By turning this part, a wearer locks a prosthetic knee straight. It sits on the front of a plastic web and must pull its central screw forward as it turns. The datum is the screw's axis at the web's face.

- A quarter turn clockwise, seen from the front, locks. Lying level means open.
- A vertical rib on the web, 2.8 mm proud with a flat crest 6.5 mm wide, passes under the part. The pull-out over it should be about 2.5 mm.
- A ledge 14 mm wide and 5.8 mm proud starts 13.9 mm above the axis. From 3.3 mm off the web it narrows, to 5 mm at its front. It can serve as the stop for both ends of the turn.
- M6 countersunk screw, with a 12 mm head.
- A spring draws the part onto the web, with 42 N when locked. It must not unlock by itself.
- Locked, the screw pulls it onto the rib with up to 2.1 kN.
- It is used with wet or cold hands, in salt water. 1,500 a year.

The rib is the ramp, so the part only needs a cam on its back. A hollow 19 mm wide straddles the rib when the knob lies level, 0.3 mm off the web. Turned upright, its ends climb onto the crest: 2.8 − 0.3 = 2.5 mm. A groove 0.3 mm deep then drops over the crest, which leaves 2.2 mm of pull-out, and the spring holds it there.

The upper left corner would strike the ledge halfway. I relieve it from behind so that it passes over, and what remains on either side meets the ledge at the two ends of the turn. Locked, the knob stands 0.3 + 2.2 = 2.5 mm off the web, so it catches only the last 0.8 mm of the ledge's straight flank.

The grip is 34 mm long, 27.4 mm across its waist and 10.9 mm thick. The long sides are hollow, so wet fingers find a hold, and its direction shows the state.

The 2.1 kN runs from the screw's head through a ribbed hub and a ring of material into the rib. The rest is cored to 2.4 mm walls. Cam, groove and hollows all come from one mould half, in PPS with 40% glass, which is stiff and hardly takes up water.

CAD program (CadQuery, mm):

```python
"""Knob, open. The origin is on the screw's axis at the web's face; z points out of the web and y up.
WEB_X, the LEDGE sizes, KNOB_Z and on_web are in the knee's frame instead: x forward, y across and z up."""

import math
import cadquery as cq

WEB_X = 38
WEB_TILT = 2
LEDGE_X, LEDGE_Y, LEDGE_Z = 44.3, 7, 87.9
RIDGE_H = 2.8
RIDGE_R = 5
RIDGE_FLAT = 1.2  # so much of its round is cut away, to give the locked knob a flat seat
KNOB_Z, KNOB_SIZE, KNOB_CORNER, KNOB_EDGE, KNOB_GAP = 74, (34, 27.4, 11.2), 6, 4, 0.3
KNOB_FLARE = 1.4  # its long sides are hollow: they flare so far on each side toward the ends, of which the round corners leave 0.55
KNOB_WALL, CAM_R, CAM_HALF, DETENT, DETENT_FLANK = 2.4, (8.4, 12), 9.5, 0.3, 40  # a quarter turn lifts it on the ridge and pulls the screw forward
KNOB_HEAD = (12, 3.3)
KNOB_BORE, KNOB_HUB_R, KNOB_RIB_T = 6.2, 5.6, 5
KNOB_LIFT = RIDGE_H - KNOB_GAP
KNOB_HUB_Z = RIDGE_H + 0.5


def tan(degrees):
    return math.tan(math.radians(degrees))


def on_web(z, depth=0):
    """The point at height z that lies so far behind the face of the front web."""
    return (WEB_X - depth + (z - KNOB_Z) * tan(WEB_TILT), z)


def turned(*profile):
    """A profile in (radius, height), revolved about z."""
    return cq.Workplane("XZ").polyline(profile).close().revolve(360, (0, 0), (0, 1))


def knob_hollow():
    w, h, t = KNOB_SIZE
    pockets = cq.Sketch().rect(w - 2 * KNOB_WALL, h - 2 * KNOB_WALL).vertices().fillet(KNOB_CORNER - KNOB_WALL)
    ends = (
        cq.Workplane("XY")
        .placeSketch(pockets)
        .extrude(t - 3.5, taper=1.5)
        .cut(turned((0, -1), (CAM_R[1], -1), (CAM_R[1] + 0.2, t), (0, t)))
        .cut(cq.Workplane("XY", origin=(0, 0, -1)).rect(12, 2 * h).extrude(t + 1))
    )
    ring = turned((0, -1), (CAM_R[0], -1), (CAM_R[0] - 0.2, t - 3.5), (KNOB_HUB_R + 0.1, t - 3.5), (KNOB_HUB_R - 0.1, KNOB_HUB_Z), (0, KNOB_HUB_Z))
    ribs = cq.Workplane("XY", origin=(0, 0, KNOB_HUB_Z)).rect(2 * w, KNOB_RIB_T).extrude(t, taper=-1.5)
    return ends, ring.cut(ribs)


def knob_relief():
    """The upper left corner passes over the ledge, which ends the clockwise quarter turn both ways"""
    w, h, t = KNOB_SIZE
    over, end = LEDGE_X - on_web(LEDGE_Z)[0] + 0.5, -LEDGE_Y - 0.1
    ramp = [(end - 0.05, 0), (end, over - KNOB_LIFT + DETENT), (h / 2, over + 0.2), (h, over + 0.2), (h, 0)]
    return (
        cq.Workplane("YZ", origin=(-w, 0, 0))
        .polyline(ramp)
        .close()
        .extrude(w)
        .cut(turned((0, -1), (h / 2 - 0.8, -1), (h / 2 - 0.6, t), (0, t)))
    )


def knob_skin():
    w, h, t = KNOB_SIZE
    hollow = (w ** 2 / 4 + KNOB_FLARE ** 2) / (2 * KNOB_FLARE)
    plan = (
        cq.Sketch()
        .rect(w, h + 4 * KNOB_FLARE)
        .push([(0, -h / 2 - hollow), (0, h / 2 + hollow)])
        .circle(hollow, mode="s")
        .reset()
        .vertices()
        .fillet(KNOB_CORNER)
    )
    return (
        cq.Workplane("XY", origin=(0, 0, KNOB_GAP))
        .placeSketch(plan)
        .extrude(t - KNOB_GAP, taper=1.5)
        .faces(">Z")
        .edges()
        .fillet(KNOB_EDGE)
    )


def make_knob():
    (w, h, t), bore = KNOB_SIZE, KNOB_BORE
    crest = math.sqrt(RIDGE_R ** 2 - (RIDGE_R - RIDGE_FLAT) ** 2)
    rise = KNOB_LIFT + 0.3  # so the edges of the ridge's crest touch the cam
    cam = (CAM_HALF ** 2 + rise ** 2) / (2 * rise)
    foot, top = crest + 0.1 + 2 * DETENT / tan(DETENT_FLANK), crest + 0.1
    detent = [(foot, KNOB_GAP - DETENT), (top, KNOB_GAP + DETENT), (-top, KNOB_GAP + DETENT), (-foot, KNOB_GAP - DETENT)]
    ends, ring = knob_hollow()
    return (
        knob_skin()
        .cut(ends)
        .cut(ring)
        # the cam: a hollow that straddles the ridge
        .cut(cq.Workplane("XZ", origin=(0, 0, KNOB_GAP + rise - cam)).circle(cam).extrude(h, both=True))
        # it keeps the knob locked
        .cut(cq.Workplane("YZ").polyline(detent).close().extrude(w, both=True))
        .cut(knob_relief())
        .cut(turned((0, 0), (bore / 2, 0), (bore / 2, t - (KNOB_HEAD[0] + 0.6 - bore) / 2), (KNOB_HEAD[0] / 2 + 0.15, t - 0.15), (KNOB_HEAD[0] / 2 + 0.15, t), (0, t)))
    )


result = make_knob()
```
